A drone's landing legs are bent from aluminium tube, 15.875 mm outside, and hang under a flat hub plate. Split clamps hold the tube against the plate. Design the half that lies between tube and plate.

- The other half has two M3 threads, 12 mm to each side of the tube's axis. Screws come through the plate and this half into them.
- The tube must be gripped, so that it neither turns nor slides.
- Each leg hoop has two clamps, 148 mm apart. With the whole 279 N weight on one skid, the nearer clamp is pushed against the plate with about 370 N and the other is pulled away with about 230 N.
- The same half also holds a pump's rails to a straight tube of that size.
- Six per machine, 1,200 a year; outdoors, wet with spray.

The push of 370 N is small for a solid block, so the clamp is sized by its screws and by the grip on the tube. It is milled from 6061, one half bore and two holes, and anodised.

The block is 32 mm across the tube, 14 mm along it, and reaches 10.5 mm from the tube's axis to the plate. This leaves 2.6 mm of metal over the tube. Beside the bore, 2.4 mm remains to each screw hole.

The bore has the tube's own diameter, but the block stops 0.5 mm short of the tube's axis. With an equal gap on the other half, the two never meet, and all the screws' force goes into the tube. Faces that touched would leave the grip to chance.

The holes are 3.4 mm clear, because the threads are in the other half. A plain flat back suits the hub plate and the pump rails alike.

The model, in CadQuery:

```python
"""Saddle. Half of a split clamp. Origin on the tube's axis, which runs along x."""

import cadquery as cq

M3_CLEAR = 3.4
GEAR_D = 15.875
SADDLE_L = 32
SADDLE_W = 14
SADDLE_H = 10.5
SADDLE_GAP = 0.5
SADDLE_SCREW = 12

SADDLE_HOLES = [(0, -SADDLE_SCREW), (0, SADDLE_SCREW)]
hole = M3_CLEAR

saddle = (
    cq.Workplane("XY", origin=(0, 0, SADDLE_GAP))
    .box(SADDLE_W, SADDLE_L, SADDLE_H - SADDLE_GAP, centered=(True, True, False))
    .cut(cq.Workplane("YZ").circle(GEAR_D / 2).extrude(SADDLE_W, both=True))
    .cut(cq.Workplane("XY").pushPoints(SADDLE_HOLES).circle(hole / 2).extrude(SADDLE_H))
)

result = saddle
```
